This is the fixed base of a painting robot, 800 a year, held down by four M8 screws on a 140 mm square; heights count from its foot and distances from the vertical swivel axis. A gear unit with a 142 mm flange and twelve M5 screws on a 132 mm circle sits at 138 mm and carries the turntable, whose seal runs on a 150 mm circle at 164 mm; a motor 100 mm long hangs from 109 mm, 42 mm forward (50 mm pilot, four M5 on 70 mm), and drives greased gears below the unit; an end stop sits at 130 mm, 98 mm back (two M6 at ±33 mm, two 8 mm dowels at ±15 mm), and a 115 x 127 mm panel closes the rear at 112 mm. A 2 mm plate, 176 x 110 mm, closes the foot from below with six M4 screws and a foam gasket. The turntable's 24 mm sleeve brings the wires down the swivel axis to 108 mm and turns in a 24 x 30 x 4 mm shaft seal; a cable post (two M3) and an earth screw (M4) sit behind the motor at 109 mm. Swivel torque peaks at 280 N m and tipping moment at 333 N m, and spray must stay out.

The base needs two rooms, one for the motor and wires and one for greased gears. A sand casting in A356 forms both with two cores, and 800 a year pays for the pattern. An 8 mm plate is left between them, from 109 to 117 mm; it carries the motor and keeps the grease up.

The outside is a round column on a 174 mm square foot, with a box behind for the panel. The column's wall is about 5 mm round the motor, and the box's sides are about 12 mm, to take the panel's screws; both have 1.2° of draft. At the top the column is still 164 mm across, so the seal has a full machined rim to run on.

The swivel torque puts 280 / 0.066 = 4.2 kN on the unit's screw circle, about 350 N a screw. Tipping over a corner pulls 333 / 0.198 = 1.7 kN on one foot bolt, so the foot is 12 mm thick. Seats, pilots and most threads are milled from three sides, and the casting is painted.

The part in CadQuery (millimetres):

```python
"""Base."""

import math
import cadquery as cq

DRAFT = 1.2
SLOPE = math.tan(math.radians(DRAFT))
WALL = 5
STOCK = 2  # on cast faces that are machined
LEAD = 0.5
FOAM_SET = 1.4
PIN_GRIP = 0.015
DOWEL_OUT = 4
SCRIBE = 1  # depth of a V-groove; at each axis two of them meet at zero
M4_PITCH = 0.7
CLEARANCE_M8, COUNTERBORE_M8 = 9, 16
MOTOR_PILOT, MOTOR_BOLT_CIRCLE = 50, 70
REDUCER_FLANGE, REDUCER_BODY, REDUCER_BOLT_CIRCLE = 142, 113, 132
GEAR_MODULE = 1
PINION_TEETH = 28
WHEEL_TEETH = 56
FOOT, FOOT_HEIGHT, FOOT_CORNER, FOOT_HOLES = 174, 12, 17, 140
COLUMN, BASE_HEIGHT = 171, 164
BOX_REAR, BOX_WIDTH, BOX_HEIGHT = -112, 122, 130
WINDOW = (92, 104, 66)  # in the rear face: wide, high, middle
PANEL_HOLES = [(y, z) for y in (-52, 52, 0) for z in (9, WINDOW[2], 123) if y or z != WINDOW[2]]
MOTOR_1_AT = (GEAR_MODULE * (PINION_TEETH + WHEEL_TEETH) / 2, 0)
MOTOR_1_FACE, GEAR_FLOOR, SEAT_1 = 109, 117, 138
HATCH = [(-76, -28, 12), (42, -8, 32), (42, 8, 32), (-76, 28, 12)]
HATCH_REBATE = [(-76, -28, 17), (56, -22.5, 22.5), (56, 22.5, 22.5), (-76, 28, 17)]
HATCH_DEPTH, HATCH_HOLES = 5, [(x, y) for x in (-72, -15, 42) for y in (-49, 49)]
HATCH_PLATE = [(-86, -44, 11), (56, -32, 23), (56, 32, 23), (-86, 44, 11)]
SLEEVE_1, SLEEVE_SEAL = 24, 30  # outside diameters
STOP_AT = -98
STOP_HOLES = 33
STOP_DOWELS = 15
STOP_DOWEL = 8
BRACKET_HOLES = 10
TALL_BRACKET = 18


def polar(radius, angle, centre=(0, 0)):
    return centre[0] + radius * math.cos(math.radians(angle)), centre[1] + radius * math.sin(math.radians(angle))


def oblong(wide, high, radius, centre=(0, 0)):
    u, v = wide / 2 - radius, high / 2 - radius
    return [(centre[0] + a * u, centre[1] + b * v, radius) for a, b in ((-1, -1), (1, -1), (1, 1), (-1, 1))]


def band(workplane, circles, inset=0.0):
    """Draws a rectangle with its corners round circles (u, v, radius), anticlockwise from the lower left."""
    for k, (u, v, r) in enumerate(circles):
        start, middle, end = [polar(r - inset, 180 + 90 * k + a, (u, v)) for a in (0, 45, 90)]
        workplane = workplane.lineTo(*start) if k else workplane.moveTo(*start)
        workplane = workplane.threePointArc(middle, end)
    return workplane.close()


def level(z):
    return cq.Workplane("XY", origin=(0, 0, z))


def slab(circles, z, height):
    """An outline raised from a level, with draft."""
    foot = band(level(z), circles)
    return band(foot.workplane(offset=height), circles, height * SLOPE).loft(ruled=True)


def spun(points):
    """A solid of revolution about Z through (diameter, z) points."""
    return cq.Workplane("XZ").polyline([(d / 2, z) for d, z in points]).close().revolve(360, (0, 0, 0), (0, 1, 0))


def fitted_bore(d, depth):
    """A bore that rises from its floor to a lead-in at its mouth."""
    return spun([(0, 0), (d, 0), (d, depth - LEAD), (d + 2 * LEAD, depth), (0, depth)])


def blind_hole(d, depth, drill, deep):
    """A tapped or reamed hole that rises from its mouth, with the drilled hole beyond it."""
    tip = deep + drill / 2 * math.tan(math.radians(20))
    return spun([(0, 0), (d, 0), (d, depth), (drill, depth), (drill, deep), (0, tip)])


# outside
body = (
    slab(oblong(FOOT, FOOT, FOOT_CORNER), -STOCK, FOOT_HEIGHT + 2 * STOCK)
    .union(level(-STOCK).circle(COLUMN / 2).extrude(BASE_HEIGHT + 2 * STOCK, taper=DRAFT))
    .union(slab(oblong(80, BOX_WIDTH, 4, (BOX_REAR + 36, 0)), -STOCK, BOX_HEIGHT + 2 * STOCK))
)

# cores
room_height = MOTOR_1_FACE - STOCK - 14
motor_room = (
    level(14).circle((COLUMN - 2 * WALL - 1) / 2).extrude(room_height, taper=DRAFT)
    .union(slab(oblong(70, WINDOW[0] + 6, 8, (BOX_REAR + 41, 0)), 14, room_height))
    .union(slab(oblong(22, WINDOW[0], 6, (BOX_REAR + 19.5, 0)), MOTOR_1_FACE - STOCK, 12))
    .cut(level(14).pushPoints(HATCH_HOLES).circle(6).extrude(4, taper=DRAFT))
    .union(slab(HATCH, -STOCK, 18))
)
gear_room = (
    level(GEAR_FLOOR).circle((COLUMN - 19) / 2).extrude(9)
    .edges("%CIRCLE").fillet(3)
    .union(level(GEAR_FLOOR + 8).circle(REDUCER_BODY / 2).extrude(20))
)
body = body.cut(motor_room).cut(gear_room)

# foot, rim and rear face
body = (
    body
    .cut(level(0).center(-16, 0).rect(FOOT + 36, FOOT + 4).extrude(-STOCK))
    .cut(level(BASE_HEIGHT).circle(COLUMN / 2).extrude(STOCK))
    .cut(
        cq.Workplane("YZ", origin=(BOX_REAR, 0, WINDOW[2]))
        .rect(BOX_WIDTH + 4, BOX_HEIGHT + 8).extrude(-4.5)
    )
)

# recess of the bottom plate, rebate of the gasket
m4_drill = round(4 - M4_PITCH, 1)
plate_tap = blind_hole(4, 7.5, m4_drill, 7.5 + 3 * M4_PITCH).val()
body = (
    body
    .cut(band(level(0), HATCH_PLATE, -0.5).extrude(HATCH_DEPTH))
    .cut(band(level(HATCH_DEPTH), HATCH_REBATE).extrude(FOAM_SET))
    .cut(level(HATCH_DEPTH).pushPoints(HATCH_HOLES).eachpoint(lambda loc: plate_tap.moved(loc), True))
)

# way in, seat, pilot and screws of motor 1
POST_1_AT, EARTH_AT = (-13, 0), (-10, 24)
floor = GEAR_FLOOR - MOTOR_1_FACE + 1
pilot = fitted_bore(MOTOR_PILOT, floor).rotate((0, 0, 0), (1, 0, 0), 180)
post_holes = [(POST_1_AT[0] - TALL_BRACKET, POST_1_AT[1] + s * BRACKET_HOLES / 2) for s in (-1, 1)]
body = (
    body
    .cut(band(level(HATCH_DEPTH), oblong(65, 65, 10.5, MOTOR_1_AT)).extrude(16 - HATCH_DEPTH))
    .cut(band(level(MOTOR_1_FACE), oblong(116, 64, 10.5, (MOTOR_1_AT[0] - 26, 0))).extrude(-STOCK - 1))
    .cut(pilot.translate((*MOTOR_1_AT, GEAR_FLOOR + 1)))
    .cut(
        level(MOTOR_1_FACE).center(*MOTOR_1_AT)
        .polarArray(MOTOR_BOLT_CIRCLE / 2, 45, 360, 4).circle(5 / 2).extrude(floor)
    )
    # cable post and earth
    .cut(level(MOTOR_1_FACE).pushPoints(post_holes).circle(3 / 2).extrude(floor))
    .cut(level(MOTOR_1_FACE).center(*EARTH_AT).circle(4 / 2).extrude(floor))
)

# seat of reducer 1, room of the pinion, way of the sleeve and seat of its seal
dowel = blind_hole(5, DOWEL_OUT + 1, 4.8, DOWEL_OUT + 2).rotate((0, 0, 0), (1, 0, 0), 180)
body = (
    body
    .cut(fitted_bore(REDUCER_FLANGE, BASE_HEIGHT - SEAT_1).translate((0, 0, SEAT_1)))
    .cut(
        level(GEAR_FLOOR + 5).center(*MOTOR_1_AT)
        .circle((GEAR_MODULE * PINION_TEETH + 4) / 2).extrude(SEAT_1 - GEAR_FLOOR - 5)
    )
    .cut(level(MOTOR_1_FACE - 1).circle((SLEEVE_1 + 2) / 2).extrude(GEAR_FLOOR - MOTOR_1_FACE + 2))
    .cut(fitted_bore(SLEEVE_SEAL, 5).translate((0, 0, GEAR_FLOOR - 5)))
    .cut(level(SEAT_1).polarArray(REDUCER_BOLT_CIRCLE / 2, 15, 360, 12).circle(5 / 2).extrude(-13))
    .cut(dowel.translate((-REDUCER_BOLT_CIRCLE / 2, 0, SEAT_1)))
)

# zero mark
mark = COLUMN / 2 - 80
zero_mark = (
    cq.Workplane("XY", origin=(0, -80 - mark / 2, BASE_HEIGHT - SCRIBE))
    .slot2D(mark + 0.04, 0.04, 90)
    .workplane(offset=2 * SCRIBE)
    .slot2D(mark + 4 * SCRIBE + 0.04, 4 * SCRIBE + 0.04, 90)
    .loft(ruled=True)
)
body = body.cut(zero_mark)

# seat, screws and dowels of the stop
stop_holes = [(STOP_AT, s * STOP_HOLES) for s in (-1, 1)]
stop_dowels = [(STOP_AT, s * STOP_DOWELS) for s in (-1, 1)]
body = (
    body
    .cut(band(level(BOX_HEIGHT), oblong(44, BOX_WIDTH + 24, 11, (STOP_AT - 10, 0))).extrude(STOCK + 1))
    .cut(level(BOX_HEIGHT).pushPoints(stop_holes).circle(6 / 2).extrude(-12))
    .cut(level(BOX_HEIGHT).pushPoints(stop_dowels).circle((STOP_DOWEL - PIN_GRIP) / 2).extrude(-12))
)

# foot bolts and their seats
body = (
    body
    .cut(level(FOOT_HEIGHT).rarray(FOOT_HOLES, FOOT_HOLES, 2, 2).circle(COUNTERBORE_M8 / 2).extrude(STOCK + 1))
    .cut(level(0).rarray(FOOT_HOLES, FOOT_HOLES, 2, 2).circle(CLEARANCE_M8 / 2).extrude(FOOT_HEIGHT + STOCK))
)

# window and screws of the rear panel
rear = cq.Workplane("YZ", origin=(BOX_REAR, 0, 0))
panel_tap = blind_hole(4, 7, m4_drill, 7 + 3 * M4_PITCH).val()
body = (
    body
    .cut(band(cq.Workplane("YZ", origin=(BOX_REAR, 0, 0)), oblong(*WINDOW[:2], 8.5, (0, WINDOW[2]))).extrude(11))
    .cut(rear.pushPoints(PANEL_HOLES).eachpoint(lambda loc: panel_tap.moved(loc), True))
)

# grease fill and vent
body = (
    body
    .cut(cq.Workplane("YZ", origin=(83, 0, GEAR_FLOOR + 4.5)).circle(6 / 2).extrude(-8))
    .cut(cq.Workplane("XZ", origin=(0, -83, GEAR_FLOOR + 4.5)).circle(6 / 2).extrude(-8))
)

result = body
```
